Two of these hold each end of the hydraulic cylinder that lifts a pallet truck's forks: one pair on the fixed bulkhead, one on the rising heel plate. Both plates are 9.5 mm thick.
- Pin axis 83 mm from the plate's face; pin 25 mm in diameter, fitted from the side.
- The cylinder's eye is 60 mm wide, its barrel 60 mm in diameter. The inner faces of a pair are 64 mm apart.
- The cylinder pushes with up to 18.6 kN, parallel to the plate and away from its own middle.
- The pin is kept by a flag with one M6 screw, 27 mm from the pin's axis on the side away from the cylinder.
- A hose port 17 mm in diameter sticks out past one lug, level with the pin's axis and 42 mm along the cylinder.
- Indoor use, many lifts a day.
- 800 a year, all alike if possible.

Each lug takes half the push, 9.3 kN, at 83 mm from its weld: a moment of 0.77 kN m that tries to dish a 9.5 mm plate. So the root is 206 mm long, with a gusset running 170 mm along the cylinder. That spreads the moment over a longer couple than the 62 mm head alone would.

The gusset's edge slopes back from the head and clears the hose port by about 7 mm. It lies beside the barrel with 2 mm to spare.

The lug is laser cut from 12.7 mm S355. Between the chamfers at the hole's mouths the pin bears with 9,300 / (25 × 11.7) = 32 MPa. Its hole is pilot drilled and reamed in line with its partner after welding, so the pin slides through both. Every lug has the tapped M6 hole, though only one of a pair uses it; that keeps a single part for all four places.

CAD program (CadQuery, mm):

```python
"""Cylinder lug. The origin is on the pin's axis, midway through the thickness; the plate's face lies at y = -83 and the cylinder runs toward +z."""

import cadquery as cq

WALL = 9.53
THICK = 12.7
LEAD_IN = 0.5  # chamfer at both mouths of a reamed or bored hole
BULKHEAD_Y = 315
BULKHEAD_BACK = BULKHEAD_Y + WALL
HEEL_Y = 500
HEEL_FRONT = HEEL_Y - WALL
RAM_PIN_D = 25
RAM_Y = (BULKHEAD_BACK + HEEL_FRONT) / 2
FLAG_REACH = 27

reach = RAM_Y - BULKHEAD_BACK
lug = (
    cq.Workplane("YZ")
    .polyline([(-reach, -36), (26, -36), (26, 26), (-10, 26), (12 - reach, 170), (-reach, 170)])
    .close()
    .moveTo(0, 0)
    .circle(RAM_PIN_D / 2)
    .extrude(THICK / 2, both=True)
    .edges("%CIRCLE")
    .chamfer(LEAD_IN)
    .edges("|X and >Y")
    .fillet(16)
    .edges(cq.selectors.NearestToPointSelector((0, -10, 26)))
    .fillet(8)
)
lug = lug.cut(cq.Workplane("YZ").center(0, -FLAG_REACH).circle(6 / 2).extrude(THICK, both=True))

result = lug
```
